Pipes held in a bomb disposal robot's claw rest in a shallow vee in each aluminium jaw, and this part lines one flank of it so that the pipe neither slips nor is scratched. The flank slopes at 25° and is flat for 16 mm from its outer edge to the rounded root; the jaw is 38 mm wide. Pipes up to 70 mm in diameter must seat. The jaws press with up to 200 N, which puts about 110 N on each flank. Rain, sun, frost and oily dirt are normal, and a squad should be able to renew a worn one. With four in each claw, 240 are needed a year.

The pad needs friction and some give outdoors, so it is EPDM rubber, which stands sun, rain and frost. Mineral oil swells it, and an oily pad is simply renewed.

It is a flat piece 16 × 36 mm, laser cut from 3 mm sheet. At 240 a year that needs no mould or die, and a changed outline costs nothing. The 16 mm use the whole flat of the flank and stop where the root's curve begins, so the pad doesn't have to bend. Across the jaw it stays 1 mm inside each edge, where a knock would peel it. The corners are rounded to 2 mm for the same reason.

There are no holes. The pad is glued, so no screw head can touch the pipe. With 110 N spread over half its area the rubber sees about 110 / 288 = 0.4 MPa.

The model, in CadQuery:

```python
"""Vee pad."""

import cadquery as cq

PAD_T = 3
JAW_HALF = 19
VEE_PAD = 16

result = (
    cq.Workplane("XY")
    .box(VEE_PAD, 2 * (JAW_HALF - 1), PAD_T, centered=(True, True, False))
    .edges("|Z")
    .fillet(2)
)
```
